Wanted: the small gear on the motor of a toy drone's rotor drive. Distances run from the motor's front face along its shaft.

The shaft is 1.0 mm across and 3.5 mm long. The gear passes through a 4.7 mm hole in a wall just ahead of the motor. It drives an acetal crown gear whose axis crosses the shaft's at 90°, 6.3 mm from the face. That gear has 17 teeth of module 0.4 and 20° pressure angle, between radii of 3.1 and 4.05 mm; their tips lie 1.3 mm below the shaft's axis and their roots 2.2 mm. Its hub has a radius of 1.9 mm and stands in line with the shaft.

The ratio is 2.125 : 1. The motor turns at up to 37,800 rpm and gives 1.1 mN·m at peak. The mesh is greased. Our presses fill walls from 0.6 mm. We use 800,000 a year.

A ratio of 2.125 against 17 teeth gives 8 teeth, on a pitch circle of 3.2 mm. The tips stand at 4.1 mm, which passes the 4.7 mm hole with 0.3 mm all round. The root circle is 2.3 mm, so the wall round the bore is 0.66 mm, just inside what the presses fill.

I mould it in PA6, which runs well against acetal. The tooth load is 1.1 mN·m / 1.6 mm = 0.7 N on the crown gear's 0.95 mm of face. The teeth are thinned by 0.08 mm for backlash.

The bore is 0.97 mm, so the gear grips the shaft by a 0.03 mm press and needs no glue. It is blind and 3.0 mm deep: the assembler presses until it stops on the shaft's end, which sets the gear 0.5 mm off the motor. At 3.6 mm long it ends 4.1 mm from the face, 0.3 mm short of the hub, and covers the crown's teeth, which lie from 2.25 to 3.2 mm.

The part in build123d (millimetres):

```python
"""Pinion. z = 0 is its end toward the motor, 0.5 mm ahead of the motor's front face, and z points away from the motor.
MOTOR_FACE and PINION_X are counted along the drone's arm from its hinge."""

import functools
import math
from build123d import *

MOTOR_FACE = 36.2
MOTOR_SHAFT_L = 3.5
MODULE = 0.4
PINION_TEETH = 8
PRESSURE_ANGLE = 20
SHIFT = 0.15
BACKLASH = 0.08
PINION_TIP, PINION_ROOT, PINION_L, PINION_X, PINION_BORE = 4.1, 2.3, 3.6, 36.7, 0.97


def tan(degrees):
    return math.tan(math.radians(degrees))


def polar(radius, degrees):
    return Vector(radius, 0).rotate(Axis.Z, degrees)


def bore(at, d, z0, z1, lead=0.0):
    """A straight hole from z0 to z1, with a lead-in at z0."""
    way = 1 if z1 > z0 else -1
    hole = Solid.make_cylinder(d / 2, abs(z1 - z0), Plane((*at, z0), z_dir=(0, 0, way)))
    return hole + Solid.make_cone(d / 2 + lead, d / 2, lead, Plane((*at, z0), z_dir=(0, 0, way))) if lead else hole


def pinion_flank(radius):
    """Half the angle that a tooth spans at a radius."""
    pitch = MODULE * PINION_TEETH / 2
    base = pitch * math.cos(math.radians(PRESSURE_ANGLE))
    involute = lambda r: math.degrees(math.tan(math.acos(base / r)) - math.acos(base / r))
    thickness = MODULE * (math.pi / 2 + 2 * SHIFT * tan(PRESSURE_ANGLE)) - BACKLASH
    return math.degrees(thickness / 2 / pitch) + involute(pitch) - involute(max(radius, base))


@functools.cache
def make_pinion():
    base = MODULE * PINION_TEETH / 2 * math.cos(math.radians(PRESSURE_ANGLE))
    radii = [base + (PINION_TIP / 2 - base) * (k / 4) ** 1.5 for k in range(5)]
    with BuildPart() as pinion:
        with BuildSketch():
            with BuildLine():
                for k in range(PINION_TEETH):
                    middle = 360 * k / PINION_TEETH
                    for side in (1, -1):
                        flank = Spline(*[polar(r, middle + side * pinion_flank(r)) for r in radii])
                        Line(polar(PINION_ROOT / 2, middle + side * pinion_flank(base)), flank @ 0)
                    CenterArc((0, 0), PINION_TIP / 2, middle - pinion_flank(radii[-1]), 2 * pinion_flank(radii[-1]))
                    CenterArc((0, 0), PINION_ROOT / 2, middle + pinion_flank(base), 360 / PINION_TEETH - 2 * pinion_flank(base))
            make_face()
        extrude(amount=PINION_L)
        # The bore is blind: the pinion is pressed until it stops on the shaft's end.
        add(bore((0, 0), PINION_BORE, 0, MOTOR_FACE + MOTOR_SHAFT_L - PINION_X, 0.15), mode=Mode.SUBTRACT)
    return pinion.part


result = make_pinion()
```
